800 a year, four to a vehicle: the gear that turns each lifting screw. It meshes at 160 centres with a steel gear of 120 teeth, module 2, 20 degrees, 20 wide. Call that gear's underside z = 0. The screw passes through with a 22 seat and a 6 x 6 x 14 key, and its collar, 30 across, rests on your part at z = 20. Below, the turning washer of a thrust bearing, 20 bore and 40 outside, has its top at z = −1. The screw's whole load, up to 4.2 kN, goes down through your part into that washer. A fixed steel plate lies at z = −3. Torque is about 8 N m in use and 30 if the lift jams. The gear is greased at assembly and then hard to reach.

Besides turning the screw, this gear is a spacer in its load path. 160 centres with 120 teeth of module 2 leave 40 teeth, 80 on the pitch circle.

Tooth load is small: a jam gives 30/0.04 = 750 N, or about 48 MPa at the root of a 20 wide tooth. Wear decides, since nobody will see these teeth for years. So it is turned and hobbed from 16MnCr5 and case-hardened to 58 HRC.

The collar bears on a ring from about 23 to 29 across, some 216 mm² after chamfers and keyway: 4.2 kN makes 19 MPa. Below, a boss 32 across and 1 high fills the gap to the bearing washer and keeps the load near the bore. The toothed rim then runs 3 above the fixed plate. The keyway goes right through, 13.8 from the axis, so it can be cut in one pass. Each tooth is thinned by 0.15 for backlash.

The model, in build123d:

```python
"""Screw gear."""

import math
from build123d import *

BASE_Z = 160
RECESS_UP = 8
MODULE = 2
SCREW_TEETH = 40
GEAR_W = 20
GEAR_Z = 183
BACKLASH = 0.15
GEAR_BOSS_D = 32
GEAR_SEAT_D = 22
GEAR_KEY_W = 6
GEAR_KEYWAY = 13.8
THRUST_H = 14
THRUST_Z = BASE_Z + RECESS_UP
GEAR_BOSS_T = GEAR_Z - THRUST_Z - THRUST_H
UNDER = (Align.CENTER, Align.CENTER, Align.MAX)
SIDES = (-1, 1)


def rims(part, diameter, *heights):
    """The round edges of that diameter at those heights."""
    return [e for e in part.edges().filter_by(GeomType.CIRCLE) if abs(2 * e.radius - diameter) < 0.01 and any((e.arc_center - Vector(0, 0, z)).length < 0.01 for z in heights)]


def span(x0, x1, y0, y1, radius=0):
    """A rectangle between two corners."""
    face = Plane(((x0 + x1) / 2, (y0 + y1) / 2, 0)) * Face.make_rect(abs(x1 - x0), abs(y1 - y0))
    return face.fillet_2d(radius, face.vertices()) if radius else face


def gear_outline(teeth):
    """Involute spur teeth of 20 degrees; the first lies on +x."""
    pitch, pressure = MODULE * teeth / 2, math.radians(20)
    base, tip, root = pitch * math.cos(pressure), pitch + MODULE, pitch - 1.25 * MODULE
    involute = lambda angle: math.tan(angle) - angle
    half = lambda r: (math.pi * MODULE / 2 - BACKLASH) / (2 * pitch) + involute(pressure) - involute(math.acos(min(base / r, 1)))
    radii = [max(base, root) + (tip - max(base, root)) * k / 5 for k in range(6)]
    at = lambda r, angle: Vector(r * math.cos(angle), r * math.sin(angle))
    edges, step = [], 2 * math.pi / teeth
    for middle in (k * step for k in range(teeth)):
        for way in SIDES:
            edges.append(Edge.make_spline([at(r, middle + way * half(r)) for r in radii]))
            if base > root:
                edges.append(Edge.make_line(at(root, middle + way * half(root)), at(base, middle + way * half(base))))
        edges.append(Edge.make_three_point_arc(at(tip, middle - half(tip)), at(tip, middle), at(tip, middle + half(tip))))
        edges.append(Edge.make_three_point_arc(at(root, middle + half(root)), at(root, middle + step / 2), at(root, middle + step - half(root))))
    outline = Face(Wire(edges))
    return outline if outline.normal_at().Z > 0 else -outline


def keyed_bore(bore, key, reach):
    """A bore with its keyway toward +x."""
    with BuildSketch() as hole:
        Circle(bore / 2)
        add(span(0, reach, -key / 2, key / 2))
    return hole.sketch


with BuildPart() as gear:
    extrude(gear_outline(SCREW_TEETH), amount=GEAR_W)
    Cylinder(GEAR_BOSS_D / 2, GEAR_BOSS_T, align=UNDER)
    Hole(GEAR_SEAT_D / 2)
    chamfer(rims(gear, GEAR_SEAT_D, GEAR_W), 0.6)
    extrude(keyed_bore(GEAR_SEAT_D, GEAR_KEY_W, GEAR_KEYWAY), amount=GEAR_W, both=True, mode=Mode.SUBTRACT)

result = gear.part
```
